- Holds the webbing strap of a forearm band at the outer edge of a battery holder.
- The webbing is 25 mm wide and 1.5 thick, and loops round the bar.
- The holder is sintered nylon with three ears in line. From the rear ear's outer face they lie at 0 to 3.8, 29.2 to 33.0 and 46.7 to 50.5 mm. The strap runs between the first two.
- The ears are 5 mm across and will be bored to suit.
- A snag can put 50 N on the strap.
- The bar must not creep out in use. It lies against sweating skin and clothing.
- 300 a year.

The strap's 50 N spreads over the 25.4 mm between two ears and bends the bar by 50 × 25.4 / 8 = 159 N mm. At 2.5 mm diameter that is 159 / 1.53 = 104 MPa, well inside what hard-drawn 304 stands. A thicker bar would cost wall in the 5 mm ears, which now keep 1.25 mm round the hole.

The bar is 51 mm long and passes through all three ears. It is sawn from drawn rod, whose surface is already smooth enough for the webbing, so the diameter needs no machining. Both ends have a 0.2 mm chamfer.

The bar reaches 0.5 mm beyond the front ear, where a knurl would rub on skin and clothing, so that end stays plain. The 3.3 mm behind it are knurled, which the program doesn't draw, and bite into the front ear. That holds the bar without a head, a clip or glue. Stainless steel stands the sweat.

CAD program (build123d, mm):

```python
"""Strap bar."""

import math
from build123d import *

PIN_LEAD = 0.2
BAR_D = 2.5
BAR = (-17.5, 33.5)


def corners(points):
    """A closed outline of (x, y) and (x, y, radius) corners: for each, where its arc starts, passes and ends."""
    out = []
    for before, here, after in zip(points[-1:] + points, points, points[1:] + points[:1]):
        p, radius = Vector(*here[:2]), here[2] if len(here) > 2 else 0
        a, b = (Vector(*before[:2]) - p).normalized(), (Vector(*after[:2]) - p).normalized()
        half = math.radians(a.get_angle(b)) / 2
        out.append((p + a * (radius / math.tan(half)), p + (a + b).normalized() * (radius / math.sin(half) - radius), p + b * (radius / math.tan(half))) if radius else (p, p, p))
    return out


class Outline(BaseSketchObject):
    """A polygon whose corners may have a radius."""

    def __init__(self, points, mode=Mode.ADD):
        arcs, edges = corners(list(points)), []
        for (start, middle, end), following in zip(arcs, arcs[1:] + arcs[:1]):
            edges += [Edge.make_three_point_arc(start, middle, end)] if start != end else []
            edges += [Edge.make_line(end, following[0])] if (following[0] - end).length > 1e-6 else []
        super().__init__(Face(Wire(edges)), mode=mode)


def turned(profile):
    """A piece of revolution about z from its (radius, z) corners."""
    with BuildPart() as piece:
        with BuildSketch(Plane.XZ):
            Outline(profile)
        revolve(axis=Axis.Z)
    return piece.part


d = BAR_D
length = BAR[1] - BAR[0]

result = turned([(0, 0), (d / 2 - PIN_LEAD, 0), (d / 2, PIN_LEAD), (d / 2, length - PIN_LEAD), (d / 2 - PIN_LEAD, length), (0, length)])
```
